- Seals the lowest opening of a drone's pesticide tank and carries the suction outlet. It is taken off by hand for rinsing.
- Depths below the tank's underside, on the sump's axis.
- Neck above it: 50 × 2 mm external thread from 12 to 26 mm, with a 56 mm flange down to 8 mm.
- Rubber gasket, 49 × 38 × 2 mm, on the neck's end, to be squeezed to 1.6 mm.
- Outlet elbow: G1/4 thread 7 mm long, 16 mm hexagon, O-ring; its seat lies 44 mm down.
- A 19 mm boom tube passes horizontally, its axis 44 mm to one side and 18 mm down.
- Load: 0.2 m of liquid at 3 g, 6 kPa.
- 120 a year.

The nearby boom limits the grip. At 60 mm across, the cap clears the tube by 44 - 30 - 9.5 = 4.5 mm. Fourteen flutes, 1.5 mm deep, make up for the small diameter.

Pressure is slight: 6 kPa over the 50 mm thread pushes with 12 N. The outlet asks for more material. The 4.4 mm floor is too thin for a 7 mm G1/4 thread, so a 22 mm boss carries it on to the elbow's seat. The port is then 16.4 mm long, and the boss gives the O-ring a flat face wider than the hexagon.

The floor lies 27.6 mm down, which squeezes the gasket to 1.6 mm. The rim stops 3 mm short of the neck's flange, so nothing else touches first.

It is polypropylene for the chemicals, turned from rod with both threads on one axis, and the flutes are milled afterwards.

CAD program (build123d, mm):

```python
"""Sump cap."""

import math
from build123d import *

SUMP_THREAD = 50
GASKET_SET = 1.6
SUMP_END = -26
SUMP_SEAT = -44
CAP_RELIEF = 4.15
SUMP_CAP_D = 60
SUMP_CAP_BACK = -32
SUMP_CAP_FLOOR = SUMP_END - GASKET_SET
PORT_THREAD = 13.16
SUMP_CAP = ([(22, SUMP_SEAT, 0.5), (22, SUMP_CAP_BACK), (SUMP_CAP_D, SUMP_CAP_BACK, 1.5), (SUMP_CAP_D, -11, 0.5)],
            [(PORT_THREAD, SUMP_SEAT), (PORT_THREAD, SUMP_CAP_FLOOR), (50.6, SUMP_CAP_FLOOR), (50.6, SUMP_CAP_FLOOR + CAP_RELIEF), (SUMP_THREAD, SUMP_CAP_FLOOR + CAP_RELIEF), (SUMP_THREAD, -11)])
SUMP_FLUTES = (14, 9.525, 1.5, 14)


def half_section(profile):
    """The closed half section (radius, z, edge break) of a turned outline."""
    outside, inside = profile
    inside = inside or [(0, outside[0][1]), (0, outside[-1][1])]
    return [(p[0] / 2, p[1], p[2] if len(p) > 2 else 0) for p in outside + inside[::-1]]


def turned(profile):
    corners = half_section(profile)
    with BuildSketch(Plane.XZ) as section:
        Polygon(*[c[:2] for c in corners], align=None)
        for r, z, size in corners:
            if size:
                corner = section.vertices().sort_by_distance((r, z, 0))[0]
                chamfer(corner, size) if size > 0 else fillet(corner, -size)
    return section.sketch


def on_arm(turn, r, side=0):
    """The plan position at radius r in the direction turn (degrees), and so far to the left of that line."""
    c, s = math.cos(math.radians(turn)), math.sin(math.radians(turn))
    return r * c - side * s, r * s + side * c


def flute_centres(d, flutes):
    """Where the cutter stands for each flute of a grip."""
    count, cutter, deep, _ = flutes
    return [on_arm(360 * k / count, (d + cutter) / 2 - deep) for k in range(count)]


def facing(origin, way):
    return Location(Plane(origin, z_dir=way))


with BuildPart() as cap:
    revolve(turned(SUMP_CAP))
    with Locations(*[facing((x, y, SUMP_CAP_BACK), (0, 0, -1)) for x, y in flute_centres(SUMP_CAP_D, SUMP_FLUTES)]):
        Hole(SUMP_FLUTES[1] / 2, SUMP_FLUTES[3])

result = cap.part
```
